Please design the arm that lifts a long finger in a hand-opening orthosis. The therapist must be able to see the finger past it.

Datum is the pivot, x toward the wrist, z up, hand flat. A 3 mm elastic cord pulls rearward with up to 25 N and needs an arm of about 36 mm, starting near (10, 35). A ring of 1.6 mm wire hangs from (-87, -39) and carries the finger with 4 N, or 40 N in a cramp. In between, the arm must clear the knuckle, which needs room up to z = 10 from x = -25 to -55.

The pivot sits in a fork 5.6 mm wide with a floor at z = -9. The arm turns on two pressed-in bushes with 6.05 mm spigots, 1.7 mm long, and flanges of 10 x 0.9 mm. It must stop on the fork's floor after rising 34°. In a cramp it falls until its underside lies on the hand plate, after 56.5 to 65.5°. A clamp knob, 13 mm across and with its top at z = 4.5, stands as close as x = 21. 450 a year.

Seeing past the arm asks for a clear material, and a cramp asks for one that bends before it breaks. Polycarbonate does both. The outline is flat, so it is routed from 4 mm sheet and polished.

The arm is a hook that rises over the knuckle and comes down to the ring. At 40 N its worst section is about 9.3 mm deep and 60 mm from the ring: 2,400 / 57.7 = 41.6 MPa, against a yield near 60.

Sheet thickness varies, so the hub is spot-faced on one side to 3.6 mm. With two 0.9 mm flanges that makes 5.4 mm in the 5.6 mm fork. The bore is reamed to 6 mm for a press fit.

A flat heel behind the hub lands squarely on the fork's floor at 34°, and the rear edge is hollowed to pass the knob. The cord's hole is 4.2 mm, countersunk on both sides so that its edge doesn't cut the braid.

The part in FreeCAD (millimetres):

```python
"""Finger lever."""

import FreeCAD as App
import Part
from FreeCAD import Vector
from math import asin, atan2, copysign, cos, hypot, radians, sin

PIVOT_Z = 11
FORK_FLOOR = 2
LEVER_T, HUB_R, HORN_R, TIP_R, STOP_R = 4, 7.5, 4.5, 5, 1.5
HORN_HOLE_D, TIP_HOLE_D, LEVER_BORE = 4.2, 3.5, 6
HUB_T, HUB_FACE_D = 3.6, 10.5
EASED = 0.5  # holes that a cord bends out of are countersunk so deep


class Lever:
    def __init__(self, horn, back, tip, belly, heel, rear, rise, floor):
        self.horn, self.back, self.tip, self.belly = horn, back, tip, belly
        self.heel, self.rear, self.rise, self.floor = heel, rear, rise, floor


FINGER_HEEL, FINGER_REAR = (6, 9.5), [(34, 14.5, -25)]  # both pass the clamp knob at its closest, x = 21
LONG = Lever((10, 35), [(-15, 50, -24), (-37, -36, 60.5), (-76, -27, 21)], (-87, -39), [(-62, -23, -23.5), (-41, -32, -46), (-35, -13, -27)], FINGER_HEEL, FINGER_REAR, 34, FORK_FLOOR)


def headings(circles):
    """The direction of each straight of a line that is laid round circles in turn."""
    return [atan2(b[1] - a[1], b[0] - a[0]) - asin((b[2] - a[2]) / hypot(b[0] - a[0], b[1] - a[1])) for a, b in zip(circles, circles[1:])]


def laid_round(circles):
    """The straights and arcs of that line."""
    ways = headings(circles + circles[:1])
    ways = [ways[-1], *ways]
    on = lambda circle, way: Vector(circle[0] + circle[2] * sin(way), 0, circle[1] - circle[2] * cos(way))
    edges = []
    for k, circle in enumerate(circles):
        sweep = (ways[k + 1] - ways[k]) % copysign(radians(360), circle[2])
        edges.append(Part.Arc(*(on(circle, ways[k] + share * sweep) for share in (0, 0.5, 1))).toShape())
        edges.append(Part.LineSegment(on(circle, ways[k + 1]), on(circles[(k + 1) % len(circles)], ways[k + 1])).toShape())
    return edges


def heel_circle(x, shape):
    """The corner of the heel that lands on the fork's floor at x when the lever has risen."""
    centre = App.Rotation(Vector(0, 0, 1), shape.rise).multVec(Vector(x, shape.floor - PIVOT_Z + STOP_R, 0))
    return centre.x, centre.y, STOP_R


def lever_outline(shape):
    heel = [heel_circle(x, shape) for x in shape.heel]
    return Part.Wire(laid_round([(*shape.horn, HORN_R), *shape.back, (*shape.tip, TIP_R), *shape.belly, (0, 0, HUB_R), *heel, *shape.rear]))


shape = LONG

profile = Part.Face(lever_outline(shape))
profile.translate(Vector(0, -LEVER_T / 2, 0))
arm = profile.extrude(Vector(0, LEVER_T, 0))

for (x, z), diameter in (((0, 0), LEVER_BORE), (shape.horn, HORN_HOLE_D), (shape.tip, TIP_HOLE_D)):
    arm = arm.cut(Part.makeCylinder(diameter / 2, 2 * LEVER_T, Vector(x, -LEVER_T, z), Vector(0, 1, 0)))

x, z = shape.horn
for side in (-1, 1):
    arm = arm.cut(Part.makeCone(HORN_HOLE_D / 2 + EASED, HORN_HOLE_D / 2, EASED, Vector(x, side * LEVER_T / 2, z), Vector(0, -side, 0)))

arm = arm.cut(Part.makeCylinder(HUB_FACE_D / 2, LEVER_T, Vector(0, LEVER_T / 2 - HUB_T, 0), Vector(0, -1, 0)))

result = arm.removeSplitter()
Part.show(result)
```
